The data logger of an ocean buoy lives in a sealed case that is lowered into the buoy's hollow pole, 142.9 mm in bore. This part is the case's wall. A neck at the top and a floor at the bottom are welded on; each has a spigot of 120.6 mm that enters by 8 mm. Both are 138 mm across outside the wall, and each wears a rubber ring of 142.5 mm that guides the case in the pole. Inside hangs a rack with boards up to 108 mm wide. Rack and foam foot reach 930 mm below the wall's top edge, and connectors and leads need another 50 mm above the floor's spigot. Gas can raise the inside to 0.7 bar, and rain and spray run down outside. Six a year.

Both ends are welded to stainless pieces and the outside stays wet, so the wall is stainless as well. Stock tube of 127 x 3 mm has a bore of 121 mm. That takes the spigots with 0.2 mm a side and the 108 mm boards with about 6 mm at each edge. Stock tube can be half a millimetre tighter, which is more than the spigots' whole play, so its bore is measured first, weld seam included, and the spigots are turned 0.4 mm under it. Outside, it leaves 8 mm to the pole's bore. Neck and floor stand out 5.5 mm beyond it and ride on their rubber rings, so the wall itself never rubs.

Pressure hardly matters: 0.7 bar gives 0.07 x 62 / 3 = 1.4 MPa round the wall. The 3 mm serves the welds.

The length is 1,000 mm. Rack and foot take 930 mm and the floor's spigot 8 mm, which leaves 62 mm for connectors and bent leads. There are no holes; every opening is in the end pieces, so this is one tube sawn square at both ends.

CAD program (FreeCAD, mm):

```python
"""Electronics tube. Its lower edge lies on z = 0, and its top edge on z = 1000."""

import FreeCAD as App
import Part
from FreeCAD import Vector

TUBE_D, TUBE_WALL, TUBE_L = 127, 3, 1000

outer = Part.makeCylinder(TUBE_D / 2, TUBE_L)
inner = Part.makeCylinder(TUBE_D / 2 - TUBE_WALL, TUBE_L)

result = outer.cut(inner)
Part.show(result)
```
